This pin joins the rear post of a toy buggy to its wing. Take the plane between the two as datum. On the wing's side a tube starts at 0.1 mm. Its 4.9 mm bore has a mouth of 6.08 mm, 0.8 mm deep, and opens at 7.1 mm into a slot 1.8 mm wide and 5.44 mm across, where a snap can catch. On the post's side a fitting from 0.1 to 7.9 mm has a cross hole, 4.74 mm one way and 4.9 mm the other, with arms 1.88 mm wide. A bush 3.9 mm long should also find room on the pin behind that fitting. A child who lifts the car by one wing puts 5.4 N on the joint, 20 mm outside the datum. Joining takes at most 35 N. Two per car make 100,000 a year.

One end must snap and the other must not turn, so the part is half slotted pin, half cross axle, moulded in one piece of acetal, which bends often without tiring.

The snap end is 4.8 mm in diameter with a 3.1 mm bore and a slot 1.2 mm wide and 6 mm long. Its two legs carry beads to 5.4 mm that open into the tube's slot. Their backs slope at 45°, so the joint also pulls apart. A collar of 6.0 x 0.8 mm sits in the tube's mouth.

The cross end reaches 11.9 mm. It passes right through the fitting, with its tapered tip outside the grip, and leaves 4 mm for the bush. Lifting by the wing bends it with 5.4 x 20 = 108 N mm; on a modulus of about 7.5 mm³ that is 14 MPa.

The pin lies in the parting. Blades in the halves form the slot, and one slide the bore.

The model, in FreeCAD:

```python
"""Wing pin."""

from math import radians, tan
import FreeCAD as App
import Part
from FreeCAD import Vector

PITCH = 8
WIDE = 7.4
CBORE_H = 0.8
AXLE_D, ARM = 4.8, 1.8
PIN_D, PIN_BORE, BEAD_D, RIB_D, COLLAR_D = 4.8, 3.1, 5.4, 4.95, 6.0
PIN_SLOT, SLOT_LONG = 1.2, 6
DRAFT = 0.6
SIDES = (-1, 1)


def turned(points):
    """Revolves (radius, height) points about X, with the height along it."""
    corners = [Vector(x, 0, radius) for radius, x in points]
    section = Part.Face(Part.makePolygon(corners + corners[:1]))
    return section.revolve(Vector(0, 0, 0), Vector(1, 0, 0), 360)


def block(x, y, z):
    """A box between pairs of limits."""
    return Part.makeBox(x[1] - x[0], y[1] - y[0], z[1] - z[0], Vector(x[0], y[0], z[0]))


def pin_end():
    """One end of a friction pin along X: collar, ribbed shank, and two legs with a crescent bead each.

    A bead is the shank's own circle, moved outward: it fades toward the slot, and lies within the shank once its leg has bent. Its back slopes at 45 degrees; it goes in and out with about 20 N.
    """
    r, barb, tip = PIN_D / 2, (BEAD_D - PIN_D) / 2, PITCH - 0.1
    catch = tip - CBORE_H
    shank = turned([(0, 0), (COLLAR_D / 2, 0), (COLLAR_D / 2, CBORE_H), (r, CBORE_H), (r, catch + barb), (r - 0.1, tip), (0, tip)])
    bead = turned([(0, catch - 0.15), (r - barb - 0.1, catch - 0.15), (r, catch + barb - 0.05), (r, catch + barb), (r - barb - 0.05, tip), (0, tip)])
    beads = [bead.translated(Vector(0, side * barb, 0)) for side in SIDES]
    rib = block((1.6, 6.2), (-RIB_D / 2, RIB_D / 2), (-0.3, 0.3))
    slot = block((tip - SLOT_LONG, tip + 1), (-PIN_SLOT / 2, PIN_SLOT / 2), (-WIDE / 2, WIDE / 2))
    return shank.multiFuse(beads).fuse(rib).cut(slot)


def pin_bore(tip, end):
    """The hollow of a pin, cored along X from its tip."""
    long = abs(end - tip)
    return Part.makeCone(PIN_BORE / 2, PIN_BORE / 2 - long * tan(radians(DRAFT)), long, Vector(tip, 0, 0), Vector(end - tip, 0, 0))


def axle_bar(start, end):
    """A length of cross axle along X with tapered tips."""
    r = AXLE_D / 2
    flat = block((start, end), (-AXLE_D, AXLE_D), (-ARM / 2, ARM / 2))
    upright = block((start, end), (-ARM / 2, ARM / 2), (-AXLE_D, AXLE_D))
    cross = flat.fuse(upright).removeSplitter()
    envelope = turned([(0, start), (r - 0.6, start), (r, start + 0.6), (r, end - 0.6), (r - 0.6, end), (0, end)])
    # The seam of the envelope lies between the arms
    return cross.common(envelope.rotated(Vector(0, 0, 0), Vector(1, 0, 0), 45))


modules = 1.5

# The bar ends inside the collar
part = pin_end().fuse(axle_bar(0.1 - modules * PITCH, CBORE_H))
part = part.cut(pin_bore(PITCH, 1.5))

result = part.removeSplitter()
Part.show(result)
```
